Job: locate a drone's battery lengthwise and guide it as it is lowered in by hand. One stop stands at each end, so 80 are needed a year.

Measure from the top of the battery tray and the middle of the battery. The pack is 200 mm long, 124 mm wide and 4.8 kg. Each stop's foot stands 101 mm from the middle. Side rails have inner faces 135 mm apart and are 3 mm thick. Each has a slot 3.25 × 14.25 mm, leaning 8° away from the battery, centred 14 mm up the stop.

The front stop also carries a backup supply on its far side: 60 mm wide, 30 mm high, 18 mm deep, 45 g, held by a strap 12 mm wide and 1.2 mm thick.

With the aircraft carried nose down, one stop may take the whole 47 N.

One flat plate can do both jobs, so I laser-cut it from 3 mm plywood and use the same piece at both ends.

It is 134.8 mm wide between the rails. A 14 mm high tab on each side enters the rail's slot and is bonded there, which also sets the 8° lean. At 28 mm high, the gap to the battery opens from 1 mm at the foot to about 5 mm at the top, so the pack finds its own place.

Two upright slots, 16 × 3 mm and 61.2 mm apart, pass the backup supply's strap close to its sides.

These slots are the weak section, with 12 mm of height left. If 47 N is spread evenly across the plate, they see about 35 MPa. The real battery is stiff and bears more toward the rails, which lowers this. Three-ply birch stands about 60 MPa in bending along its face grain, but only about 10 MPa across it, so the face grain must run from rail to rail when the stops are laid out on the sheet.

The part in CadQuery (millimetres):

```python
"""Battery stop, drawn flat: x runs across the aircraft from the plate's middle, y up the plate from its foot, z away from the battery."""

import cadquery as cq

PLY = 3  # thickness of the plywood, in stop and rails
RAIL_X = 69
TRAY = (2 * RAIL_X - PLY - 0.2, 200, 2)
TAB = 14  # length of the tabs of tray and stops in the rails
STOP_HEIGHT = 28
BACKUP, BACKUP_STRAP = (60, 30, 18), (12, 1.2)  # the flight controls' own supply, strapped to the front stop; width and thickness of its strap

width, thick = BACKUP_STRAP
middle = cq.Workplane("XY", origin=(0, STOP_HEIGHT / 2, 0))
tabs = middle.box(2 * RAIL_X + PLY, TAB, PLY, centered=(True, True, False))

result = (
    middle.box(TRAY[0], STOP_HEIGHT, PLY, centered=(True, True, False))
    .union(tabs)
    .rarray(BACKUP[0] + thick, 1, 2, 1)  # for the backup supply's strap
    .slot2D(width + 4, 3, 90)
    .cutThruAll()
)
```
